- The front of a Type 1 car connector: enters the inlet and insulates five contacts at 230 V, 32 A.
- Datum, mm: z back from the rim; x left, y up, seen on the face.
- Inlet (SAE J1772): shell 43.8 outside, 35.2 inside, 33.5 long; key 4.5 wide, reaching y = -25.
- Contacts, as finger / body diameter: power (±7.85, 6.8), 5.7 / 8; earth (0, -10.6), 4.7 / 7; signal (±10.65, -5.6), 3.3 / 4.8. Pins 3.6, 2.8, 1.5. Shoulders at z 24, bodies end at 44.65.
- Retainer plate: 39 across, front at z 44.65, 2.9 screws at (0, -1) and (0, 13), over a 3 thick seal.
- Ring seal inside the shell, z 32.5 to 39.
- Handle: faces at z 36.9 and 40.5; ribs bored 44.1 at z 40.5 to 43.3 and 43.7 at z 58.7 to 61.5; keyways left and right, 5.1 wide at z 40, narrowing to 4.7 at z 62.
- 100 N push, plus the handle's weight in bending; rain.
- 30,000 a year.

The inlet and the contacts fix much of this piece. What remains is to hold them stiffly and keep mains apart, which suits glass-filled PA6 in V0 grade, moulded in one.

Five tubes rise from a 3 mm floor to 2 mm behind the rim. Each has a stepped bore. A step at z = 24 catches the contact's shoulder, so it cannot come out forwards, and the mouth is only 0.6 mm wider than the pin. Walls are about 1.1 mm around the contact bodies.

A flange 48 mm across and 3 mm thick lies between the handle's faces and takes the push. Behind it the shank runs on to z = 62, so both ribs hold it, 18 mm apart, against bending. Two side keys take twist.

Two spacers stop the retainer at z = 44.65, which squeezes the seal by 0.35 mm. A 4 mm hole in the shell's side lets water out; what lies below it leaves when the connector is tipped.

The model, in CadQuery:

```python
"""Nose."""

import cadquery as cq

SLOPE = 0.01  # draft of moulded faces
PILOT = {2.2: 1.9, 2.9: 2.45, 3.5: 3}  # holes for thread-forming screws
NOSE_D, NOSE_BORE, NOSE_L = 43.8, 35.2, 33.5  # SAE J1772
NOSE_FLOOR, NOSE_BACK, NOSE_FLANGE_D, NOSE_FLANGE = 39, 42, 48, (37.2, 40.2)
SHANK_D, SHANK_END, SHANK_KEY_W = 44, 62, 5  # the part of the nose that the handle grips
NOSE_KEY_W, NOSE_KEY_R = 4.5, 25
DRAIN_AT, DRAIN_D = (17.5, -3), 4
LINE, NEUTRAL, EARTH, PROXIMITY, CONTROL_PILOT = (-7.85, 6.8), (7.85, 6.8), (0, -10.6), (-10.65, -5.6), (10.65, -5.6)  # SAE J1772: to the left and up, seen on the face
CONTACTS = {  # SAE J1772 pin; diameters of its bore, the fingers, body, crimp barrel, its bore, the retainer's collar and the tube; the fingers' tip
    "power": dict(at=[LINE, NEUTRAL], pin=3.6, bore=3.7, fingers=5.7, body=8, barrel=5.2, wire=3.5, collar=8.2, tube=9.9, tip=7),
    "earth": dict(at=[EARTH], pin=2.8, bore=2.9, fingers=4.7, body=7, barrel=5.2, wire=3.8, collar=10.6, tube=9, tip=5.5),
    "signal": dict(at=[PROXIMITY, CONTROL_PILOT], pin=1.5, bore=1.8, fingers=3.3, body=4.8, barrel=2.4, wire=1.3, collar=5.8, tube=6.6, tip=10),
}
TUBE_TIP = 2
SOCKET_SEAT = 24
RETAINER_D = 39
RETAINER_AT = 44.65
SPACER_D = 5.6
RETAINER_SCREWS = [(0, -1), (0, 13)]


def turned(*profile):
    """A profile of (radius, z) revolved about z."""
    return cq.Workplane("XZ").polyline(profile).close().revolve(360, (0, 0, 0), (0, 1, 0))


def post(d, start, end, slope=SLOPE, at=((0, 0),)):
    """Bosses or core pins along z, d across at start, which widen toward end by slope."""
    solid = turned((0, start), (d / 2, start), (d / 2 + abs(end - start) * slope, end), (0, end)).val()
    return cq.Workplane("XY").pushPoints(at).eachpoint(lambda loc: solid.moved(loc))


def oblong(x0, y0, x1, y1, r=0, inset=0):
    """A rectangle between two corners, rounded by r, with its edges moved in by inset."""
    sketch = cq.Sketch().rect(x1 - x0 - 2 * inset, y1 - y0 - 2 * inset)
    if r:
        sketch = sketch.vertices().fillet(r - inset)
    return sketch.moved(cq.Location(cq.Vector((x0 + x1) / 2, (y0 + y1) / 2, 0)))


def drafted(corners, start, end, slope=SLOPE):
    """A rib or pocket with that outline at start, which widens toward end by slope."""
    far = oblong(*corners, inset=-abs(end - start) * slope)
    return (
        cq.Workplane("XY", origin=(0, 0, start))
        .placeSketch(oblong(*corners), far.moved(cq.Location(cq.Vector(0, 0, end - start))))
        .loft(ruled=True)
    )


def drain_pin():
    return post(DRAIN_D, 16.5, 70).rotate((0, 0, 0), (0, 1, 0), -90).translate((0, DRAIN_AT[1], DRAIN_AT[0]))


r, bore, lean, flange, (front, back) = NOSE_D / 2, NOSE_BORE / 2, NOSE_L / 2 * SLOPE, NOSE_FLANGE_D / 2, NOSE_FLANGE
shank, well, taper = SHANK_D / 2, RETAINER_D / 2 + 0.1, (SHANK_END - back) * SLOPE
nose = turned((bore + lean + 0.5, 0), (r - lean - 0.8, 0), (r - lean, 0.8), (r - lean + front * SLOPE, front), (flange, front), (flange, back), (shank, back), (shank - taper, SHANK_END),
              (well + taper, SHANK_END), (well, NOSE_BACK), (0, NOSE_BACK), (0, NOSE_FLOOR), (bore + lean - NOSE_FLOOR * SLOPE, NOSE_FLOOR), (bore + lean, 0.5))
nose = nose.union(drafted((-NOSE_KEY_W / 2, -NOSE_KEY_R, NOSE_KEY_W / 2, -20, 0.8), 0, front))

# keys against twist
key = drafted((shank - 1, -SHANK_KEY_W / 2, flange - 0.2, SHANK_KEY_W / 2), back, SHANK_END, -SLOPE)
nose = nose.union(key).union(key.rotate((0, 0, 0), (0, 0, 1), 180))

nose = (
    nose.union(post(6, NOSE_L + 0.3, NOSE_FLOOR, at=RETAINER_SCREWS))
    .union(post(SPACER_D, NOSE_BACK, RETAINER_AT, -SLOPE, at=RETAINER_SCREWS))
    .cut(post(PILOT[2.9], RETAINER_AT, NOSE_L + 1.4, -SLOPE, at=RETAINER_SCREWS))
)
for c in CONTACTS.values():
    nose = (
        nose.union(post(c["tube"], TUBE_TIP, NOSE_FLOOR, at=c["at"]))
        .cut(post(c["pin"] + 0.6, TUBE_TIP, TUBE_TIP + 1.2, 0, at=c["at"]))
        .cut(post(c["fingers"] + 0.3, TUBE_TIP + 1.2, SOCKET_SEAT, at=c["at"]))
        .cut(post(c["body"] + 0.1, SOCKET_SEAT, NOSE_BACK, at=c["at"]))
    )
nose = nose.cut(drain_pin())

result = nose
```
